A robot's hand hangs between two bearings. On one side, this part is both its pivot and the gear that tilts it. Distances run outward from the wrist's middle.

- Hand: face at 43, 62 mm bore, eight M6 threads on a 36 mm radius, at ±58°, ±79.5°, ±100.5° and ±122°.
- Lip seal for an 85 mm shaft, 45 to 52. The part enters it from outside.
- Pivot bearing: 90 mm bore, 53 to 66.
- Driving pinion: module 2, 24 teeth, 20°, 66.5 to 83.2, its axis 112 mm away.
- Through the middle runs another shaft, in taper roller bearings 25 × 47 × 15 mm, from 43 to 58 and 61 to 76.
- Next gear on that shaft: from 84.5.
- Torque 400 Nm at peak, both ways, in oil.
- Yearly number: 1,500.

Pivot, gear and bearing housing share one axis and little length, so I make them one piece. The teeth decide the steel: 400 / 0.088 = 4.5 kN at peak, over 300 MPa of bending. It is 16MnCr5, turned, hobbed and case-hardened, with ground seats and seal track.

The centre distance gives 88 teeth, 16 mm wide. A 97 mm collar meets the pivot bearing at 66. The seal's track is 85 mm, so it passes the bearing freely, and its front has a 5 mm cone that opens the seal's lip.

A spigot of 61.98 mm centres the part in the hand. Eight M6 screws hold it by friction: 400 Nm on a 36 mm radius ask about 1.4 kN of each. Their heads are sunk 10 mm, as the next gear turns 1.5 mm away.

The bore holds both inner bearings, 0.02 mm tight, against a 3 mm land. Ten 22 mm holes lighten the disc.

The model, in CadQuery:

```python
"""Tilt gear."""

import math
import cadquery as cq

CLEAR = {3: 3.4, 4: 4.5, 5: 5.5, 6: 6.6, 8: 9, 10: 11, 12: 13.5, 16: 17.5}
LEAD_IN = 0.5
TIGHT = 0.012
THIN_TIGHT = 0.02


def ring(radius, count, first=0.0):
    return arc(radius, [first + 360 * k / count for k in range(count)])


def arc(radius, angles):
    return [(radius * math.cos(math.radians(a)), radius * math.sin(math.radians(a))) for a in angles]


def tip(module, count):
    return module * (count + 2)


OUTPUT_PLAY = 0.1  # the mesh's backlash, half off each gear
TEETH_MODULE, TEETH_COUNT, TEETH_ANGLE = 2, 88, 20
TEETH_START, TEETH_END = 67, 83
TILT_BEARING = 53
TILT_SIDE = 43
TRUNNION_SCREWS = arc(36, [side * a for side in (1, -1) for a in (58, 79.5, 100.5, 122)])
TRANSFER_CUPS = (58, 61)
GEAR_TRACK = 85
SEAL_RAMP = (2, 5)
TILT_START = 40
TRUNNION_SEAT = 73
LIGHTENING = (ring(64, 10, 18), 22)


def flank(radius):
    """Half the angle of an involute tooth at that radius."""
    involute = lambda a: math.tan(a) - a
    pitch, pressure = TEETH_MODULE * TEETH_COUNT / 2, math.radians(TEETH_ANGLE)
    return (math.pi * TEETH_MODULE - OUTPUT_PLAY) / (4 * pitch) + involute(pressure) - involute(math.acos(min(1, pitch * math.cos(pressure) / radius)))


def hobbed():
    """The space around all teeth, from 1.25 modules under the pitch circle."""
    pitch = TEETH_MODULE * TEETH_COUNT / 2
    root, top = pitch - 1.25 * TEETH_MODULE, pitch + 1.05 * TEETH_MODULE
    radii = [root + (top - root) * f for f in (0, 0.1, 0.3, 0.6, 1)]
    space = cq.Workplane("XY", origin=(0, 0, TEETH_START)).circle(tip(TEETH_MODULE, TEETH_COUNT) / 2 + 2)
    for k in range(TEETH_COUNT):
        middle = 2 * math.pi * k / TEETH_COUNT
        rising, falling = [
            [(r * math.cos(middle + side * flank(r)), r * math.sin(middle + side * flank(r))) for r in radii]
            for side in (-1, 1)
        ]
        space = space.lineTo(*rising[0]) if k else space.moveTo(*rising[0])
        space = space.spline(rising[1:], includeCurrent=True).lineTo(*falling[-1])
        space = space.spline(falling[-2::-1], includeCurrent=True)
    return space.close().extrude(TEETH_END - TEETH_START)


# (radius, z), with a lead-in at each end and open shoulder
side, track, bearing = 61.98 / 2, GEAR_TRACK / 2, (90 + TIGHT) / 2
rim = tip(TEETH_MODULE, TEETH_COUNT) / 2
outside = [
    (side - LEAD_IN, TILT_START),
    (side, TILT_START + LEAD_IN),
    (side, TILT_SIDE),
    (track - SEAL_RAMP[0], TILT_SIDE),
    (track, TILT_SIDE + SEAL_RAMP[1]),
    (track, TILT_BEARING - 0.5),
    (bearing - LEAD_IN, TILT_BEARING - 0.5),
    (bearing, TILT_BEARING - 0.5 + LEAD_IN),
    (bearing, 66),
    (97 / 2, 66),
    (97 / 2, TEETH_START),
    (rim, TEETH_START),
    (rim, TEETH_END - LEAD_IN),
    (rim - LEAD_IN, TEETH_END),
]
mouth, cup, lip = 54 / 2, (47 - THIN_TIGHT) / 2, 41 / 2
inside = [
    (mouth + LEAD_IN, TILT_START),
    (mouth, TILT_START + LEAD_IN),
    (mouth, 43),
    (cup + LEAD_IN, 43),
    (cup, 43 + LEAD_IN),
    (cup, TRANSFER_CUPS[0]),
    (lip + LEAD_IN, TRANSFER_CUPS[0]),
    (lip, TRANSFER_CUPS[0] + LEAD_IN),
    (lip, TRANSFER_CUPS[1] - LEAD_IN),
    (lip + LEAD_IN, TRANSFER_CUPS[1]),
    (cup, TRANSFER_CUPS[1]),
    (cup, TEETH_END - LEAD_IN),
    (cup + LEAD_IN, TEETH_END),
]

gear = cq.Workplane("XZ").polyline(outside + inside[::-1]).close().revolve(360, (0, 0, 0), (0, 1, 0))

lightening_points, lightening_diameter = LIGHTENING
gear = (
    gear.copyWorkplane(cq.Workplane("XY", origin=(0, 0, TEETH_END)))
    .pushPoints(TRUNNION_SCREWS)
    .cboreHole(CLEAR[6], 11, TEETH_END - TRUNNION_SEAT, TEETH_END - TILT_SIDE)
    .pushPoints(lightening_points)
    .hole(lightening_diameter, TEETH_END - TEETH_START)
)

result = gear.cut(hobbed())
```
